The gripping tool of a charging robot hangs from one plate under a Ø80 force sensor. With the sensor's axis as origin, the sensor offers a centring boss of Ø31.45 x 2.5 and four M6 threads on Ø50, lying on the x and y axes. Below hang three units, each on two M4 screws: a gripper 32 x 76 mm at x −25, y ±44; an actuator at x −66, y ±15; and an electronics box 22 x 46 mm at x 22, y ±30. Side plates 10 mm thick stand against the edges at y ±51, each held by three M4 screws at x −55, −17.5 and 20. A 3.5 mm cable comes down the middle, and beside it the sensor's own 3 mm lead, both to the electronics box. Plugging pushes 140 N up through the gripper. Build rate: 50 a year.

Gripper and electronics box cover two of the four sensor screws, so the heads must vanish into the plate. That sets its thickness. Counterbores 6.2 mm deep swallow the M6 heads and leave 3.8 mm under them in a 10 mm plate. The same 10 mm gives the side plates' M4 threads room in the edges.

The push of 140 N acts 25 mm off the axis, only 3.5 N·m, so 6061 is ample.

The plate is 107 x 102 mm. A recess of Ø31.5 x 3 takes the sensor's boss, so the screws only clamp. A Ø14 hole passes the cable and the sensor's lead. The six M4 threads for the hanging units go right through, which is simple to tap. The edge threads hold 11 mm of screw and miss the through holes by at least 3 mm.

It is milled from plate, with the edge holes drilled in a jig.

CAD program (build123d, mm):

```python
"""Tool carrier. z points down: the sensor's face is at z = 375, the hanging units' face at z = 385."""

import math
from functools import cache
from build123d import *

PITCH = {3: 0.5, 4: 0.7, 5: 0.8, 6: 1.0, 8: 1.25, 10: 1.5, 20: 1.5}
TAP_DRILL = {3: 2.5, 4: 3.3, 5: 4.2, 6: 5.0, 8: 6.8, 10: 8.5}
CLEARANCE = {3: 3.4, 4: 4.5, 5: 5.5, 6: 6.6, 8: 9.0, 10: 11.0}
COUNTERBORE = {3: 6.5, 4: 8.0, 5: 10.0, 6: 11.0, 8: 15.0, 10: 18.0}
LEAD_IN = 0.5
J6_FACE = 335


def pairs(x, *ys, about=0):
    return tuple((x, about + side * y) for y in ys for side in (-1, 1))


FLANGE_T = 15
FLANGE_PCD = 50
FLANGE_PILOT = 31.5
SENSOR_L = 25
TOOL_BORE = 14
CARRIER_Z, CARRIER_T, CARRIER_X, CARRIER_HALF = J6_FACE + FLANGE_T + SENSOR_L, 10, (-72, 35), 51
SIDE_SCREWS = (-55, -17.5, 20)
GUN_X = -25
GRIPPER_SCREW = 44
PUSHER_X = -66
IO_X = 22
IO_SCREW = 30
FLIP = Rot(180, 0, 0)


def half_section(*corners):
    """A half section to revolve about Z, from corners (diameter, z) or (diameter, z, chamfer)."""
    spots = [Vector(c[0] / 2, c[1]) for c in corners]
    points = []
    for k, corner in enumerate(corners):
        if len(corner) > 2:
            points += [spots[k] + (spots[n % len(spots)] - spots[k]).normalized() * corner[2] for n in (k - 1, k + 1)]
        else:
            points.append(spots[k])
    with BuildSketch(Plane.XZ) as half:
        Polygon(*points, align=None)
    return half.sketch


def polar(pcd, count, start=0):
    return [(pcd / 2 * math.cos(a), pcd / 2 * math.sin(a)) for a in (math.radians(start + 360 * k / count) for k in range(count))]


def facing_up(points, z):
    return [Pos(x, y, z) for x, y in points]


def cut_hole(places, *steps):
    """Cuts a hole of steps (diameter, depth) below each place."""
    cutter = Solid.revolve(half_section((0, 0), *((d, -depth) for d, depth in steps), (0, -steps[-1][1])).face(), 360, Axis.Z)
    with Locations(*places):
        add(cutter, mode=Mode.SUBTRACT)


def drill(places, d, depth):
    cut_hole(places, (d, 0), (d, depth))


def tap_blind(places, m, engaged):
    """A blind thread for a screw that enters so far."""
    depth = engaged + 1.5 * PITCH[m]
    cut_hole(places, (m, 0), (m, depth), (TAP_DRILL[m], depth), (TAP_DRILL[m], depth + 2 * PITCH[m]))


def counterbore(places, m, sink, depth):
    head = [(COUNTERBORE[m], 0), (COUNTERBORE[m], sink)] if sink else []
    cut_hole(places, *head, (CLEARANCE[m], sink), (CLEARANCE[m], depth))


SENSOR_HOLES = polar(FLANGE_PCD, 4)
TOOL_UNIT_HOLES = [*pairs(GUN_X, GRIPPER_SCREW), *pairs(PUSHER_X, 15), *pairs(IO_X, IO_SCREW)]
SIDE_HOLES = [(x, CARRIER_Z + CARRIER_T / 2) for x in SIDE_SCREWS]


def across(points, y, side):
    """Places (x, z) on a face at y, their z pointing to that side."""
    return [Pos(x, y, z) * Rot(-90 * side, 0, 0) for x, z in points]


@cache
def make_tool_carrier():
    top, under = CARRIER_Z, CARRIER_Z + CARRIER_T
    with BuildPart() as carrier:
        with BuildSketch(Plane.XY.offset(top)):
            with Locations((sum(CARRIER_X) / 2, 0)):
                RectangleRounded(CARRIER_X[1] - CARRIER_X[0], 2 * CARRIER_HALF, 3)
        extrude(amount=CARRIER_T)
        cut_hole([Pos(0, 0, top) * FLIP], (FLANGE_PILOT + 2 * LEAD_IN, 0), (FLANGE_PILOT, LEAD_IN), (FLANGE_PILOT, 3), (TOOL_BORE, 3), (TOOL_BORE, CARRIER_T))
        counterbore(facing_up(SENSOR_HOLES, under), 6, 6.2, CARRIER_T)
        drill(facing_up(TOOL_UNIT_HOLES, under), 4, CARRIER_T)
        tap_blind(across(SIDE_HOLES, CARRIER_HALF, 1) + across(SIDE_HOLES, -CARRIER_HALF, -1), 4, 11)
    return carrier.part


result = make_tool_carrier()
```
